This gear turns the wheel axle in a toy robot's foot.

Distances run along the axle from the middle between its wheels.
- Axle: a knurled steel seat, 3.5 mm across, from 1.6 to 6.85 mm, with a collar that stops the gear at 1.6 mm.
- Driving pinion: PA6, module 0.5, 10 teeth, 20° pressure angle, profile shift 0.4, from 1.2 to 6.2 mm, its axis 9.7 mm from the axle's. Reduction 2.8:1.
- The gearbox lid's inner face is at 7.65 mm. The gear also keeps the axle from sliding toward it, with about 0.2 mm of play.
- Torque: 0.03 N m from the motor, and 0.1 N m when a child pushes the toy along and the locked drive makes the tyres skid.
- Greased, indoors.
- Two in each robot, 200,000 a year.

With a 10-tooth pinion, 2.8:1 means 28 teeth, and the pitch diameter is 14 mm. The pinion is PA6, so I mould this gear in acetal for a pair that runs well together.

The child sets the width, not the motor. 0.1 N m at 7 mm is 14 N on a tooth. I use all the pinion's length above the collar, 4.6 mm, and the tooth root sees 14 / (4.6 × 0.5 × 0.35) = 17 MPa.

A solid disc that wide would shrink unevenly and pull the teeth out of round. A ring-shaped recess leaves a 1.8 mm web, a rim of about 1.4 mm under the teeth and a hub wall of 1.3 mm.

The bore is 3.44 mm, a press fit on the knurl, with a lead-in on the collar's side. The hub runs on to 7.45 mm, where it meets the lid if the axle slides. A pin gate on the web keeps the teeth clean.

The part in FreeCAD (millimetres):

```python
"""Axle gear."""

import math
import FreeCAD as App
import Part
from FreeCAD import Vector

WALL = 1.8
RUN = 0.2
MODULE = 0.5
PRESSURE_ANGLE = 20
BACKLASH = 0.06
IDLER_TEETH = 28
BOX_FLOOR = 1.65
BOX_HALF = 9.3
WHEEL_Z_SPAN = (-2.4, 1.2, 6.2)
IDLER_Z_SPAN = (1.6, 4, 9.5)
AXLE_GEAR_SPAN = (IDLER_Z_SPAN[0], WHEEL_Z_SPAN[2])  # wide enough for a child who pushes the toy along
AXLE_SEAT = 3.5


def tan(angle):
    return math.tan(math.radians(angle))


def polar(r, angle):
    return Vector(r * math.cos(math.radians(angle)), r * math.sin(math.radians(angle)), 0)


FLOOR = BOX_HALF - BOX_FLOOR


def toothed(teeth, shift, z0, z1):
    """An involute spur gear with a tooth on +X."""
    # Each flank is one arc through three points of its involute, and runs on parallel below the base circle
    pitch, angle = MODULE * teeth / 2, math.radians(PRESSURE_ANGLE)
    base, root, tip = pitch * math.cos(angle), pitch + MODULE * (shift - 1.25), pitch + MODULE * (1 + shift / 2)

    def half_tooth(r):
        at = math.acos(min(base / r, 1))
        return math.degrees((math.pi / 2 + 2 * shift * math.tan(angle) - BACKLASH / MODULE) / teeth + math.tan(angle) - angle - math.tan(at) + at)

    start, edges = max(base, root), []
    foot_angle = math.degrees(math.asin(start / root * math.sin(math.radians(half_tooth(start)))))
    for k in range(teeth):
        turn = 360 * k / teeth
        rising, falling = ([polar(root, turn + s * foot_angle), *(polar(r, turn + s * half_tooth(r)) for r in (start, (start + tip) / 2, tip))]
                           for s in (-1, 1))
        if start > root:
            edges.append(Part.LineSegment(rising[0], rising[1]).toShape())
        edges.append(Part.Arc(rising[1], rising[2], rising[3]).toShape())
        edges.append(Part.LineSegment(rising[3], falling[3]).toShape())
        edges.append(Part.Arc(falling[3], falling[2], falling[1]).toShape())
        if start > root:
            edges.append(Part.LineSegment(falling[1], falling[0]).toShape())
        edges.append(Part.LineSegment(falling[0], polar(root, turn + 360 / teeth - foot_angle)).toShape())
    gear = Part.Face(Part.Wire(edges)).extrude(Vector(0, 0, z1 - z0))
    return gear.translated(Vector(0, 0, z0))


low, high = AXLE_GEAR_SPAN
r, hub, web = AXLE_SEAT / 2 - 0.03, AXLE_SEAT / 2 + 1.3, low + WALL

boss_height = FLOOR - RUN - high
boss = Part.makeCone(hub + boss_height * tan(1), hub, boss_height, Vector(0, 0, high))
gear = toothed(IDLER_TEETH, 0, low, high).fuse(boss).removeSplitter()

bore = Part.makeCylinder(r, FLOOR - low, Vector(0, 0, low))
lead_in = Part.makeCone(r + 0.3, r, 0.3, Vector(0, 0, low))
groove_height = high + 0.5 - web
groove = Part.makeCone(4.9, 5, groove_height, Vector(0, 0, web)).cut(
    Part.makeCone(hub + 0.15, hub + 0.05, groove_height, Vector(0, 0, web)))

result = gear.cut(bore.fuse(lead_in)).cut(groove).removeSplitter()
Part.show(result)
```
